The fixed seat section of an adjustable bed rests on four brackets welded to the frame's inner faces. Taking the frame's face as datum, the seat's tube is 20 mm wide and 30 mm high and its centreline runs 15 mm away; an upright M6 screw passes through it and is nutted below, with a 12 mm washer. The bracket may hang at most 33 mm below the tube's underside, where the frame ends. A user sitting on the edge puts 600 N down on each bracket. One who sits on the lifted foot end can pull with up to 2.3 kN along the bed. We need 16,000 a year, for a dry room.

This is a shelf with a screw hole, so a 36 mm length of S235 angle does the job, sawn from 30 x 20 x 4 stock. The 30 mm flange reaches under the whole tube and 5 mm past it. The 20 mm flange lies against the frame for welding.

Downward load bends the flange where it leaves the upright one: 600 N x 11 mm on 96 mm³ is 69 MPa. The pull along the bed bends it edgewise, where it is 36 mm deep: 2300 N x 11 mm on 864 mm³ is 29 MPa.

The hole is 7 mm, so the M6 screw has 0.5 mm all round for welding errors. At 15 mm from the frame, the washer clears the upright flange by 5 mm. The piece is deburred, then coated with the frame.

The part in FreeCAD (millimetres):

```python
"""Seat bracket, drawn upside down: the tube rests on the face at z = 0, and the 20 mm flange hangs down in use. The frame's face is at y = 0."""

import FreeCAD as App
import Part
from FreeCAD import Vector

WIDTH = 900
TUBE_W = 20
LEDGE = 20
LEDGE_T = 4
SEAT_FLANGE = 30
SEAT_BRACKET_L = 36
SEAT_HOLE = 7
FRAME_IN = WIDTH / 2 - TUBE_W
DECK_Y = 415

x0 = -SEAT_BRACKET_L / 2
profile = Part.makePolygon(
    [
        Vector(x0, 0, 0),
        Vector(x0, SEAT_FLANGE, 0),
        Vector(x0, SEAT_FLANGE, LEDGE_T),
        Vector(x0, LEDGE_T, LEDGE_T),
        Vector(x0, LEDGE_T, LEDGE),
        Vector(x0, 0, LEDGE),
        Vector(x0, 0, 0),
    ]
)
bracket = Part.Face(profile).extrude(Vector(SEAT_BRACKET_L, 0, 0))
hole = Part.makeCylinder(SEAT_HOLE / 2, LEDGE_T + 2, Vector(0, FRAME_IN - DECK_Y, -1))

result = bracket.cut(hole)
Part.show(result)
```
